A toy robot has a lit dome for each fist, and lamps inside must throw separate coloured spots on floor and walls. Heights are from the underside of the lamp holder, positive upward, on the dome's axis.

**Requirements**
- Held by its edge: the forearm closes round it with a groove 42.2 mm across. The groove's ledge is at −1.4 mm and its opening below is 39.8 mm across. The lamp holder closes the top.
- A key in the groove, 2 mm wide and reaching in to 20 mm radius, stops it turning.
- Three lamps on a 14 mm circle, on a board whose underside is at +3 mm.
- A central stem, 3.4 mm across at its tip, ends at −23.4 mm and must stay clear.
- The toy weighs about 460 g and may land on this piece from 0.9 m.
- Two per toy, 400,000 a year. Moulds should open in a straight line.

Landing on a fist puts about 4 J into this piece, so I choose clear polycarbonate over brittle acrylic or polystyrene. It is injection moulded with the core drawn out through the open top.

Outside, 72 flats touch a sphere of 19.3 mm radius. Inside is a smooth sphere of 17.9 mm, so the wall is 1.4 mm at the middle of a flat. A clear shell alone makes no spots, so 52 flats have a convex lens behind them. Its 13 mm radius gives a focal length of 13 / 0.586 = 22 mm.

The mould decides where lenses may go. A lens slopes 16.3° where it meets the inner sphere, so the ring 19° below the equator lets the core out with 2.7° of draft. The ring at 2° would lock it and stays plain.

The rim is 41.8 mm across and 1.2 mm thick, which leaves 0.2 mm of play in the groove. A 2.3 mm notch takes the key. At the pole the inner face stays 0.5 mm off the stem.

The part in CadQuery (millimetres):

```python
"""Dome. Drawn about its centre, which lies 6 mm below the lamp holder's underside; WRIST_Z and DOME_Z are heights from the shoulder's axis. Each facet is a flat that touches the sphere, with a lens behind it in all but the first and last rings."""

import math
import cadquery as cq

WRIST_Z = -64
DOME_R, DOME_Z = 19.3, -72
FACETS = [(2, 16), (19, 16), (36, 16), (52, 12), (67, 8), (81, 4)]  # degrees below the equator, facets in that ring
LENSLET_R, LENSLET_D, LENSLET_THICK = 13, 8.4, 2.3  # behind a facet; its focal length of 22 throws the lamps on floor and walls as spots
DOME_RIM_R = 20.9
DOME_RIM = 1.2
DOME_RIM_Z = WRIST_Z - 3.2  # underside of the dome's rim


def polar(r, degrees):
    return r * math.cos(math.radians(degrees)), r * math.sin(math.radians(degrees))


def lenslet():
    """A convex cap inside the dome's wall, on the z axis."""
    apex, edge = DOME_R - LENSLET_THICK, math.degrees(math.asin(LENSLET_D / 2 / LENSLET_R))
    mid_x, mid_z = polar(LENSLET_R, -90 + edge / 2)
    end_x, end_z = polar(LENSLET_R, -90 + edge)
    centre = apex + LENSLET_R
    return (
        cq.Workplane("XZ")
        .moveTo(0, apex)
        .threePointArc((mid_x, centre + mid_z), (end_x, centre + end_z))
        .lineTo(0, DOME_R - 0.5)
        .close()
        .revolve(360, (0, 0), (0, 1))
    )


rim, cap = DOME_RIM_Z - DOME_Z, lenslet().val()
rings = [[cq.Vector(*polar(polar(1, lat)[0], 90 + (i + (k + 1) / 2) * 360 / count), -polar(1, lat)[1]) for i in range(count)] for k, (lat, count) in enumerate(FACETS)]

dome = (
    cq.Workplane("XZ")
    .polyline([(0, -DOME_R - 1), (DOME_R + 0.1, -DOME_R - 1), (DOME_R + 0.4, rim), (0, rim)])
    .close()
    .revolve(360, (0, 0), (0, 1))
)
for ways in rings:
    for way in ways:
        dome = dome.cut(cq.Workplane(cq.Plane(way * DOME_R, normal=way)).rect(60, 60).extrude(20))

dome = dome.union(cq.Workplane(origin=(0, 0, rim)).circle(DOME_RIM_R).extrude(DOME_RIM))
dome = dome.union(cq.Workplane(obj=cq.Solid.makeCone(1.6, 2, 1.2, pnt=cq.Vector(0, 0, -DOME_R - 0.8))))  # nub at the pole

r = DOME_R - 1.4
hollow = (
    cq.Workplane("XZ")
    .moveTo(0, -r)
    .threePointArc(polar(r, -46), polar(r, -2))
    .lineTo(r + 0.2, rim + DOME_RIM)
    .lineTo(0, rim + DOME_RIM)
    .close()
    .revolve(360, (0, 0), (0, 1))
)
dome = dome.cut(hollow)

for ways in rings[1:-1]:  # lenses at the equator would lock the core, so that ring is plain inside
    lenses = [cap.moved(cq.Plane((0, 0, 0), way.cross(cq.Vector(0, 0, 1)), way).location) for way in ways]
    dome = dome.union(cq.Workplane().newObject(lenses))

keyway = cq.Workplane(origin=(0, DOME_R + 1.5, rim)).rect(2.3, 2).extrude(DOME_RIM)
result = dome.cut(keyway)
```
